- Needed: 150 a year, for the elbow of a desktop robot arm used in classrooms. It hides the reducer, its flange and screws, and keeps fingers and dust out.
- Datum: centre of the elbow axis; y along it, drive side −y; z along the housing; mm.
- Housing: aluminium barrel Ø54 along z. Its 41.7 square pocket, corner radius 4.25, opens toward −y. For z within ±18 the pocket's walls end in flats at y −15.5, about 1.2 wide; beyond that the barrel is round.
- Reducer, fixed to the housing: flange 41.2 square, y −14 to −18; four M3 cap heads on a 33.2 square, to y −21; body Ø40 from there outward.
- The link plate's face turns past at y −29.5 and must not be touched.
- No load beyond handling. It must look like the aluminium beside it and come off for service.

The cover has to meet a square pocket, a round barrel and a round reducer. That is awkward to mill and carries no load, and 150 a year won't pay for a mould. I print it in PA12 powder and paint it silver.

Its 1.2 mm walls carry on the pocket's own outline, so they stand on the flats of the housing. Past the flats the edge is cut to the barrel's curve, with 0.2 mm of play at the flats' ends.

Toward the link the hood closes in at 45° to a 40.8 mm hole round the reducer's body. The slope still clears the screw heads: at y −21 it is 28 mm from the axis inside, and the heads reach 26.2. The rim ends at y −29, which leaves 0.5 mm to the turning plate.

There are no screws. A bead of silicone holds it and peels off for service.

The model, in CadQuery:

```python
"""Lower reducer cover."""

from math import sqrt
import cadquery as cq

SLIP = 0.04
PRINT_PLAY = 0.2
PRINT_WALL = 1.2
GAP = 29.5
SIZE_17 = dict(length=22, body=62, output=44, pilot=54, square=51, screw=4, bolts=27, bolt=3)
SIZE_11 = dict(length=22, body=40, output=30, pilot=40, square=33.2, screw=3, bolts=21, bolt=3)
SIZE_8 = dict(length=20, body=30, output=22, pilot=31, square=26, screw=2.5, bolts=17, bolt=2.5)
REDUCERS = {"shoulder": dict(SIZE_17, face=-14, stator=50, rotor=32, brake=33), "lower elbow": dict(SIZE_11, face=-14, stator=38, rotor=24, brake=33),
            "upper elbow": dict(SIZE_11, face=-12, stator=38, rotor=24, brake=33), "wrist": dict(SIZE_8, face=-14, stator=30, rotor=18, brake=28)}
KNUCKLE_D = 54
KNUCKLES = {"lower elbow": (-27, 2), "upper elbow": (-24, 6), "wrist": (-18.5, 4)}  # back, and its edge
SPIGOT_BORE = 31
SEAM = 23
BOSS_TOP = 26
LAND_Y, LAND_LENGTH, LANDED = -15.5, 36, ("lower elbow", "upper elbow")  # flats under the reducer's cover


def drive_side(y):
    return cq.Workplane("XZ", origin=(0, y, 0))


def flange_side(size):
    return size["square"] + 2 * size["screw"] + 2


def reducer_pocket(size, depth, wall=0):
    side = flange_side(size) + 0.5 + 2 * wall
    return (
        drive_side(size["face"])
        .rect(side, side)
        .extrude(depth)
        .edges("|Y")
        .fillet(size["screw"] + 1.25 + wall)
    )


def knuckle_body(joint, play=0):
    """Where the side walls of the reducer's pocket would run out into the round skin as knife edges, they end in flats on which the cover stands."""
    (back, edge), radius, boss = KNUCKLES[joint], KNUCKLE_D / 2, (SPIGOT_BORE - SLIP) / 2
    body = (
        cq.Workplane("XY", origin=(0, 0, back))
        .circle(radius)
        .extrude(SEAM - back)
        .faces("<Z")
        .edges()
        .fillet(edge)
        .faces(">Z")
        .workplane()
        .circle(boss)
        .extrude(BOSS_TOP - SEAM)
        .faces(">Z")
        .edges()
        .chamfer(0.5)
    )
    if joint in LANDED:
        body = body.cut(drive_side(LAND_Y).rect(KNUCKLE_D, LAND_LENGTH - 2 * play).extrude(KNUCKLE_D / 2))
    return body


joint = "lower elbow"

size, end = REDUCERS[joint], 0.5 - GAP
body, depth = size["body"] / 2, size["face"] - end


def hood(wall):
    rim = body + wall * sqrt(2)
    cone = (
        cq.Workplane("XY")
        .polyline([(0, end), (rim, end), (rim + depth, size["face"]), (0, size["face"])])
        .close()
        .revolve(360, (0, 0, 0), (0, 1, 0))
    )
    return reducer_pocket(size, depth, wall).intersect(cone)


cover = (
    hood(PRINT_WALL)
    .cut(hood(0))
    .cut(drive_side(end).circle(size["body"] / 2 + 2 * PRINT_PLAY).extrude(-1))
    .cut(knuckle_body(joint, PRINT_PLAY))
)

result = cover
```
